Two 3 x 8 x 4 mm ball bearings carry the rotor of a small server fan, and this part holds them in line at 8,000 rpm. Measured from its inlet end, the bearings' outer faces lie at 0 and 22.5 mm, and a 3 N spring load presses both outer rings inwards. A stator stack with a 10.06 mm bore is glued on from the inlet end and must stop with its faces at 1.7 and 10.7 mm. Beyond it a circuit board with an 11.4 mm hole passes over, and the fan's plastic frame is moulded round the last 4.2 mm. The motor sits in air of up to 60 °C; 200,000 are needed a year.

Both seats, both shoulders and the stator's stop are round and share one axis, so I turn the part from bar. Brass C360 cuts fast, does not rust and is not magnetic, which matters inside a motor.

Each end is bored 8.02 mm for 4 mm. The 0.02 mm over the bearing leaves room to bond it, and the middle is bored 7 mm, so a shoulder of 0.5 mm stops each outer ring against the spring load. The outside is 10 mm for the first 10.7 mm and 11 mm after that: the step is the stator's stop, and the larger head still passes the board's hole with 0.2 mm all round. The thinnest wall, at the inlet seat, is 1 mm. Chamfered mouths lead the bearings in, and a chamfer on the nose leads the stack on.

The frame grips the head by a diamond knurl 0.3 mm deep, from 19.5 to 21.5 mm. Plastic does not bond to brass, so on a smooth head only the frame's shrinkage, which eases with heat and time, would hold the motor against pull and twist. The knurl is rolled before the seat is bored, and leaves about 1.2 mm of wall over the seat. It stops 1.2 mm short of the frame's edge and 1 mm short of the tube's end, so the mould closes on smooth metal.

CAD program (FreeCAD, mm):

```python
"""Bearing tube."""

import FreeCAD as App
import Part
from FreeCAD import Vector

SHEETS, SHEET_T, STACK_Z = 18, 0.5, 14.2
STACK = SHEETS * SHEET_T
BEARING_D = 8
BEARING_W = 4
SEAT_D = BEARING_D + 0.02
TUBE_Z, TUBE_L, TUBE_D, TUBE_HEAD_D, TUBE_BORE = 12.5, 22.5, 10, 11, 7
TUBE_STEP = STACK_Z + STACK - TUBE_Z
CHAMFER = 0.3
KNURL_Z, KNURL_L, KNURL_DEEP, KNURL_TEETH, KNURL_LEAN = 19.5, 2, 0.3, 40, 30

seat, bore, nose, head = SEAT_D / 2, TUBE_BORE / 2, TUBE_D / 2, TUBE_HEAD_D / 2

ORIGIN = Vector(0, 0, 0)
X_AXIS, Z_AXIS = Vector(1, 0, 0), Vector(0, 0, 1)

profile = [
    (seat + 0.2, 0), (nose - CHAMFER, 0), (nose, CHAMFER), (nose, TUBE_STEP),
    (head, TUBE_STEP), (head, TUBE_L), (seat + 0.2, TUBE_L),
    (seat, TUBE_L - 0.2), (seat, TUBE_L - BEARING_W), (bore, TUBE_L - BEARING_W),
    (bore, BEARING_W), (seat, BEARING_W), (seat, 0.2),
]
outline = Part.makePolygon([Vector(r, 0, z) for r, z in profile + profile[:1]])
result = Part.Face(outline).revolve(ORIGIN, Z_AXIS, 360)

# Diamond knurl for the frame's plastic to grip: two crossing sets of V-grooves, set a quarter step off the seam
for lean in (-KNURL_LEAN, KNURL_LEAN):
    vee = [(head - KNURL_DEEP, 0), (head + 0.05, -KNURL_DEEP - 0.05), (head + 0.05, KNURL_DEEP + 0.05)]
    outline = Part.makePolygon([Vector(x, y, -KNURL_L / 2) for x, y in vee + vee[:1]])
    groove = Part.Face(outline).extrude(Vector(0, 0, KNURL_L))
    groove.rotate(ORIGIN, X_AXIS, lean)
    groove.translate(Vector(0, 0, KNURL_Z + KNURL_L / 2))
    result = result.cut(Part.makeCompound([
        groove.rotated(ORIGIN, Z_AXIS, 360 * (k + 0.25) / KNURL_TEETH)
        for k in range(KNURL_TEETH)
    ]))

Part.show(result)
```
